The core is the inner part of a magnet piston. It gathers flux from six magnet arcs around it and hands it to a fixed centre pole. The piston's front end is zero.

- The arcs form a bore of 8.7 mm from 0.35 to 9.35 mm and are bonded to the core.
- In the holding position the pole, 6.8 mm across, reaches in to 3.7 mm. The piston may wander 0.2 mm sideways. A soft plug, 3 mm across and 2 mm long, must meet the pole's end there, 0.5 mm before metal does. Its rear 0.7 mm is a bead of 3.4 mm.
- An aluminium holder seats at 9.35 mm. It has a 5 mm socket, 2 mm deep, and room for a 5 x 0.8 mm O-ring. An M2.5 screw comes through it from behind, with its tip at 8.35 mm.

Thrust is 181 N at most. No air may pass from end to end. Greased, -10 to 60 °C. Quantity: 3,000 a year.

Flux asks for steel; 11SMnPb30 is low in carbon and cuts cleanly, with thin nickel against rust. The piece is round throughout, so it is turned: outside and recess first, then the other end.

The outside is 8.6 mm, which leaves 0.1 mm on the diameter for adhesive. The recess is 7.4 mm across, 0.3 mm clear of the pole all round, and the wall is then 0.6 mm. Its floor lies at 4.2 mm, so the plug stands 0.5 mm proud of it. The plug snaps into a 3 mm seat with an undercut for its bead.

At the rear a boss, 4.95 mm across and 1.8 mm high, centres the holder and carries the O-ring. It is 0.2 mm shorter than the socket, so the holder seats on the core's shoulder. The M2.5 thread has 2.7 mm of full depth and is blind. From drill point to plug seat 0.8 mm of steel remains, so air cannot get through.

The model, in OpenSCAD:

```openscad
// Core.

$fn = 96;

eps = 0.01;

LEAD = 0.3;  // lead-in chamfer
THIN_EDGE = 0.15;  // broken edge on the thin wall and the rear shoulder
SLIP = 0.05;  // play of a pilot, off the shaft
PITCH = 0.45;  // ISO 261 coarse thread, M2.5
POINT = 140;  // drill point
// in pitches: the lead of a bottoming tap beyond the full thread, and the hole under its tip
TAP_LEAD = 2;
TAP_ROOM = 1.5;
SCREW_M = 2.5;
AIR_GAP = 0.2;  // from the steel held to the pole's face; it cancels out of the recess depth
POLE_H = 6.35;
JOINING_T = 2.15;
BEAD_T = 0.7;
PROUD = 0.5;  // metal is so far from metal when a damper touches; full thrust takes 0.2 of it
CORE_D = 8.6;
CORE_RECESS_D = 7.4;
BOSS_D = 5;
BOSS_H = 1.8;
CORE_THREAD = 2.7;
MAGNET_L = 9;
MAGNET_Z = 0.35;
HOLDER_HOLE = 2.7;
PLUG_D = 3;
PLUG_BEAD_D = 3.4;
PLUG_L = 2;
CORE_L = MAGNET_Z + MAGNET_L;
POLE_TOP = AIR_GAP + POLE_H;
HOLDING_AT = AIR_GAP + JOINING_T + PROUD;
CORE_RECESS_DEPTH = POLE_TOP + PROUD - HOLDING_AT;
PLUG_SEAT = CORE_RECESS_DEPTH - PROUD + PLUG_L;

boss = BOSS_D - SLIP;
top = CORE_L + BOSS_H;

// The section of a round piece, from [diameter, z] corners.
module half_section(points) {
    polygon([for (p = points) [p[0] / 2, p[1]]]);
}

function point_length(d) = d / 2 / tan(POINT / 2);

// Where the tap's tip stops, for so much full thread.
function tap_depth(thread) = thread + TAP_LEAD * PITCH;

function drill_depth(thread) = tap_depth(thread) + TAP_ROOM * PITCH;

// The room of a countersunk blind thread, from z = 0 downward.
module tapped_hole(size, thread, sink) {
    core = size - PITCH;
    tip = tap_depth(thread);
    drill = drill_depth(thread);
    rotate_extrude()
        half_section([
            [0, eps], [sink, eps], [sink, 0],
            [size, (size - sink) / 2], [size, -tip],
            [core, -tip], [core, -drill],
            [0, -drill - point_length(core)]
        ]);
}

module core() {
    difference() {
        rotate_extrude()
            half_section([
                // thin wall
                [CORE_RECESS_D, THIN_EDGE],
                [CORE_RECESS_D + 2 * THIN_EDGE, 0],
                [CORE_D - 2 * THIN_EDGE, 0],
                [CORE_D, THIN_EDGE],
                // rear shoulder
                [CORE_D, CORE_L - THIN_EDGE],
                [CORE_D - 2 * THIN_EDGE, CORE_L],
                // boss
                [boss, CORE_L],
                [boss, top - LEAD],
                [boss - 2 * LEAD, top],
                [0, top],
                // plug's seat, with the groove for its bead
                [0, PLUG_SEAT],
                [PLUG_BEAD_D, PLUG_SEAT],
                [PLUG_BEAD_D, PLUG_SEAT - BEAD_T],
                [PLUG_D, PLUG_SEAT - BEAD_T],
                [PLUG_D, CORE_RECESS_DEPTH],
                [CORE_RECESS_D, CORE_RECESS_DEPTH]
            ]);
        translate([0, 0, top])
            tapped_hole(SCREW_M, CORE_THREAD, HOLDER_HOLE);
    }
}

core();
```
